This is the first segment of a long finger on a cord-driven prosthetic hand; we need 600 a year. Measure from the knuckle pivot, Y forward, Z up.

Behind it, the palm has two lugs, 7.0 mm apart, 2.8 mm thick and 4.4 mm in radius, with a 4.4 mm pin whose barbs are 5.3 mm across and 1.6 mm wide. The pin's head, 5.6 × 3.8 mm, stands out 0.85 mm past one lug, and its tip 1.15 mm past the other. The segment swings down from 0 to 85°. The palm's stop face leans back 42.5° from vertical, and its top edge peaks at Y 0.5.

At Y 27 the next segment's fork is also 7.0 mm apart, with cheeks of 4.3 mm radius and a 4 mm pin (barbs 4.9 × 1.6 mm). It swings from 0 to 90°, and its top edge arches to 2.65 mm ahead of that pivot.

A 1 mm closing cord passes 4.95 mm under the first pivot and 5.05 mm under the second, low in channels centred 4.5 and 4.6 mm under them, pulling 50 N at full effort. A 1.5 mm elastic passes 4.5 and 5.3 mm over them.

Both neighbours are forks, so this segment has a tongue at each end. Each is 6.4 mm wide, which leaves 0.3 mm a side, and the bores are 0.3 mm larger than their pins. Shallow keyways let the barbs pass.

It is filament-printed in PLA on its flat gripping face, 7.7 mm below the pivots. The layers then run along the cord's pull instead of being peeled apart by it.

A hood covers the knuckle and butts on the palm's peak when the finger is straight; a pointed nose does the same at the front. Slots 3.4 mm wide let the lugs swing inside the hood. Underneath, the ends are bevelled at 42.5 and 45°, half of each hinge's travel, so that full faces meet at the stops.

The cord's 2 mm channel turns down to each bevel on a 3.5 mm radius, so that the cord never bends over a sharp lip. The elastic has a 2.2 mm channel and wraps each tongue in a 2.6 mm groove, which keeps it central.

The model, in FreeCAD:

```python
"""Finger base."""

import math
import FreeCAD as App
import Part
from FreeCAD import Vector

PLAY = 0.3  # beside a tongue, and on a pivot's diameter
END_PLAY = 0.3  # under the barbs of a snap pin
KEYWAY_PLAY = 0.1  # over the barbs, on their way in
GAP = 0.4  # round a cheek
LEAD = 0.4  # lead-in chamfers
BUTT = 0.05  # between the stop faces of a straight digit
FAR = 60  # length of a cut that goes right through
SLIM_PIN = dict(d=4.4, head_t=1.6, grip=11.4, barb=5.3, barb_l=1.6, barb_w=1.6)
JOINT_PIN = dict(d=4, head_t=1.2, grip=10.8, barb=4.9, barb_l=1.4, barb_w=1.6)
CORD_WAY = 2
ELASTIC, ELASTIC_WAY = 1.5, 2.2  # opening cord and its channel
MOUTH_BEND, MOUTH_WAY = 3.5, 1.9  # at a hinge, a cord's channel also turns down to its stop face: radius and width of that bend
GROOVE = 2.6  # width of the groove round a tongue
KNUCKLE = dict(flex=85, tongue=6.4, eye=4.4, cheek=4.4, above=4.5, below=4.5)
MIDDLE = dict(flex=90, tongue=6.4, eye=4.9, cheek=4.3, above=5.3, below=4.6)
LUG = 2.8  # thickness of a knuckle lug
LUG_IN = KNUCKLE["tongue"] / 2 + PLAY
LUG_OUT = LUG_IN + LUG
PIN_ROOM = 3.5  # radius that a hood leaves free round its pin
HOOD_SLOPE = 0.45  # a hood's lower edge rises so much toward the rear
BASE_LENGTH = 27
BASE_ROWS = [(-6, 7.7, -8, 9.5, 2.8, 2), (1, 8.2, -8.4, 9.5, 2.6, 1.9), (9, 8.7, -8.6, 9.2, 2, 1.75),
             (19, 8, -8.3, 8.5, 1.4, 1.7), (33, 7.4, -7.6, 7.6, 1.2, 1.7)]
BASE_FLAT = -7.7
HOOD = [(0, 0.5 + BUTT), (2.6, 0.1), (4.9, -2), (7, -4.6)]
NOSE = [(0, 2.6), (1.5, 1.8), (3.3, -0.7), (5.2, -4.7), (6.4, -8.6)]


def row_at(rows, y):
    """The row at y, on smooth curves through the given rows."""
    k = max(0, min(len(rows) - 2, sum(r[0] <= y for r in rows) - 1))
    a, b = rows[k], rows[k + 1]
    before, after = rows[max(k - 1, 0)], rows[min(k + 2, len(rows) - 1)]
    h = b[0] - a[0]
    t = (y - a[0]) / h
    slopes = [((b[i] - before[i]) / (b[0] - before[0]), (after[i] - a[i]) / (after[0] - a[0])) for i in range(len(a))]
    return [(1 + 2 * t) * (1 - t) ** 2 * u + t * (1 - t) ** 2 * h * p + t * t * (3 - 2 * t) * v + t * t * (t - 1) * h * q
            for u, v, (p, q) in zip(a, b, slopes)]


def even(rows, count):
    """Rows at even steps, for a loft that doesn't bulge."""
    return [row_at(rows, rows[0][0] + (rows[-1][0] - rows[0][0]) * k / (count - 1)) for k in range(count)]


def oval(y, half, low, high, mid, full, full_below=2.5):
    """A closed section across Y; a fullness of 2 is an ellipse, less is a pointed arch."""
    points = []
    for k in range(16):
        s, c = math.sin(k * math.pi / 8), -math.cos(k * math.pi / 8)
        power, rise = (full, high - mid) if c > 0 else (full_below, mid - low)
        reach = (abs(s) ** power + abs(c) ** power) ** (-1 / power)
        points.append(Vector(half * s * reach, y, mid + rise * c * reach))
    curve = Part.BSplineCurve()
    curve.interpolate(Points=points, PeriodicFlag=True, Parameters=[float(k) for k in range(17)])
    return Part.Wire([curve.toShape()])


def segment_skin(rows):
    """The skin of a digit's segment."""
    return Part.makeLoft([oval(*row) for row in even(rows, 7)], True, False, False, 8)


def pipe(start, end, d):
    """A round channel between two points."""
    way = end - start
    return Part.makeCylinder(d / 2, way.Length, start, way)


def eased(start, corner, end, radius):
    """A cord's way in two straight runs and a round bend."""
    inward, out = (start - corner).normalize(), (end - corner).normalize()
    half_turn = (math.pi - inward.getAngle(out)) / 2
    run = radius * math.tan(half_turn)
    a, b = corner + inward * run, corner + out * run
    middle = corner + (inward + out).normalize() * (radius / math.cos(half_turn) - radius)
    return Part.Wire([Part.LineSegment(start, a).toShape(), Part.Arc(a, middle, b).toShape(),
                      Part.LineSegment(b, end).toShape()])


def bent_pipe(start, corner, end, d, radius):
    """A round channel along such a way."""
    way = corner - start
    # A normal toward +Y puts the seam on top, where the straight channel takes it away
    normal = way * math.copysign(1, way.y)
    ring = Part.Wire([Part.makeCircle(d / 2, start, normal)])
    return eased(start, corner, end, radius).makePipeShell([ring], True, False)


def mirrored(half):
    """A whole symmetric outline from its right half."""
    return [(-u, v) for u, v in half[:0:-1]] + half


def seam(half, y=0, reach=14, length=FAR):
    """In plan, all that lies ahead of a symmetric seam at y."""
    points = [Vector(u, y + v, 0) for u, v in mirrored(half)]
    edge, far = points[-1].y, y + length
    curve = Part.BSplineCurve()
    curve.interpolate(points)
    sides = Part.makePolygon([points[-1], Vector(reach, edge, 0), Vector(reach, far, 0),
                              Vector(-reach, far, 0), Vector(-reach, edge, 0), points[0]])
    return Part.Face(Part.Wire([curve.toShape()] + sides.Edges))


def flexion_room(hinge, side, y=0, rise=0, depth=25):
    """The wedge under a pivot that a segment ahead of (1) or behind (-1) it gives up. The two wedge faces meet at full flexion."""
    lean = depth * math.tan(math.radians(hinge["flex"] / 2))
    corners = [(0, 0), (side * lean, -depth), (-side * depth, -depth), (-side * depth, rise * depth), (0, 0)]
    outline = Part.makePolygon([Vector(-FAR, y + u, v) for u, v in corners])
    return Part.Face(outline).extrude(Vector(2 * FAR, 0, 0))


def disc(radius, x0, x1, y=0):
    """A cylinder on a pivot's axis."""
    cylinder = Part.makeCylinder(radius, abs(x1 - x0))
    cylinder.Placement = App.Placement(Vector(min(x0, x1), y, 0), App.Rotation(Vector(0, 1, 0), 90))
    return cylinder


def spindle(outline, y=0, angle=0):
    """A body of revolution on a pivot's axis, from the right half of its outline as (x, radius).
    angle is that of its seam, from straight down toward +Y."""
    s, c = math.sin(math.radians(angle)), math.cos(math.radians(angle))
    whole = [(-x, r) for x, r in outline[::-1]] + outline
    points = [Vector(x, y + r * s, -r * c) for x, r in whole]
    return Part.Face(Part.makePolygon(points + points[:1])).revolve(Vector(0, y, 0), Vector(1, 0, 0), 360)


def tongue(hinge, side, y=0):
    """A tongue's eye, chamfered so that it finds its fork. Its free half is ahead of (1) or behind (-1) the pivot."""
    half, eye = hinge["tongue"] / 2, hinge["eye"]
    return spindle([(half - LEAD, eye), (half, eye - LEAD), (half, 0)], y, -90 * side)


def tongue_bore(hinge, pin, y=0):
    """The bore in which a pin runs, countersunk at both ends, and the grooves for its barbs."""
    half, radius = hinge["tongue"] / 2, (pin["d"] + PLAY) / 2
    # The seam lies within a keyway
    return [spindle([(half - LEAD, radius), (half + 0.1, radius + LEAD + 0.1), (half + 0.1, 0)], y, 16), keyways(pin, pin["grip"], y)]


def cheeks(radius, inner, outer=14, y=0):
    """A disc on each side of a tongue."""
    return [disc(radius, side * inner, side * outer, y) for side in (1, -1)]


def tongue_groove(hinge, side, y=0):
    """The groove in which the elastic wraps round the free half of a tongue."""
    floor = hinge["above"] - ELASTIC / 2 - 0.1
    rim = hinge["eye"] + 0.2
    corners = [(-GROOVE / 2, floor), (GROOVE / 2, floor), (GROOVE / 2, rim), (-GROOVE / 2, rim), (-GROOVE / 2, floor)]
    outline = Part.makePolygon([Vector(x, y, -r) for x, r in corners])
    return Part.Face(outline).revolve(Vector(0, y, 0), Vector(side, 0, 0), 180)


def head_seat(pin):
    """Where a pin's head bears, measured from the middle of its hinge."""
    return (pin["head_t"] + pin["grip"] - END_PLAY + pin["barb_l"]) / 2 - pin["head_t"]


def keyways(pin, length, y=0):
    """Two shallow grooves along a pin's bore, on its unloaded sides, through which the barbs pass freely."""
    across, wide = pin["barb"] + KEYWAY_PLAY, pin["barb_w"] + PLAY
    return Part.makeBox(length, wide, across, Vector(head_seat(pin) - length, y - wide / 2, -across / 2))


def cord_mouth(hinge):
    """How far from its pivot the cord leaves a segment."""
    return hinge["below"] * math.tan(math.radians(hinge["flex"] / 2))


def mouth_corner(hinge):
    """How far from its pivot the channel turns down, so that its bend ends on the stop face."""
    half = math.radians(hinge["flex"] / 2)
    return cord_mouth(hinge) + MOUTH_BEND * (math.tan(half) - math.tan(half / 2))


def round_lip(hinge, side, inside, y=0):
    """The bend in which a cord slides at a shut hinge, on the segment ahead of (1) or behind (-1) its pivot; the two make one arc.
    inside is a point further along the channel."""
    half = math.radians(hinge["flex"] / 2)
    corner = Vector(0, y + side * mouth_corner(hinge), -hinge["below"])
    inward, out = (inside - corner).normalize(), Vector(0, -side * math.cos(half), -math.sin(half))
    return bent_pipe(corner + inward * 2, corner, corner + out * 3, MOUTH_WAY, MOUTH_BEND)


def cord_ways(first, second, length):
    """The channels of elastic and cord through a segment, from one hinge to the next. The cord's begins just past the rear pivot."""
    rear, front = Vector(0, mouth_corner(first), -first["below"]), Vector(0, length - mouth_corner(second), -second["below"])
    spot = lambda y: rear + (front - rear) * ((y - rear.y) / (front.y - rear.y))
    return [pipe(Vector(0, -1, first["above"]), Vector(0, length + 5, second["above"]), ELASTIC_WAY),
            pipe(spot(2), spot(length + 1), CORD_WAY), round_lip(first, 1, front), round_lip(second, -1, rear, length)]


skin = segment_skin(BASE_ROWS)
flat = BASE_FLAT
length = BASE_LENGTH
hood = HOOD
nose = NOSE
root = KNUCKLE
outer = MIDDLE

part = skin.common(Part.makeBox(2 * FAR, 2 * FAR, FAR, Vector(-FAR, -FAR, flat)))
part = part.common(seam(hood).translated(Vector(0, 0, -FAR)).extrude(Vector(0, 0, 2 * FAR)))
part = part.cut(seam(nose, length).translated(Vector(0, 0, -GAP)).extrude(Vector(0, 0, FAR)))
part = part.cut(flexion_room(root, 1, rise=HOOD_SLOPE))
part = part.cut(flexion_room(outer, -1, length))

# Slots for the palm's lugs, and room for the pin's ends under the hood
slot = root["cheek"] + GAP
width = LUG + 2 * PLAY
for x in (root["tongue"] / 2, -root["tongue"] / 2 - width):
    room = Part.makeBox(width, 20, 20, Vector(x, slot - 20, slot - 20))
    room = room.makeFillet(slot, [e for e in room.Edges if e.BoundBox.XLength > width / 2])
    part = part.cut(room)
part = part.cut(cheeks(PIN_ROOM, LUG_OUT))
part = part.cut(cheeks(outer["cheek"] + GAP, outer["tongue"] / 2, y=length))

# Tongues, with their bores and grooves
for hinge, y, pin, side in ((root, 0, SLIM_PIN, -1), (outer, length, JOINT_PIN, 1)):
    part = part.fuse(tongue(hinge, side, y)).removeSplitter()
    part = part.cut(tongue_bore(hinge, pin, y))
    part = part.cut(tongue_groove(hinge, side, y))
part = part.cut(cord_ways(root, outer, length))

result = part
Part.show(result)
```
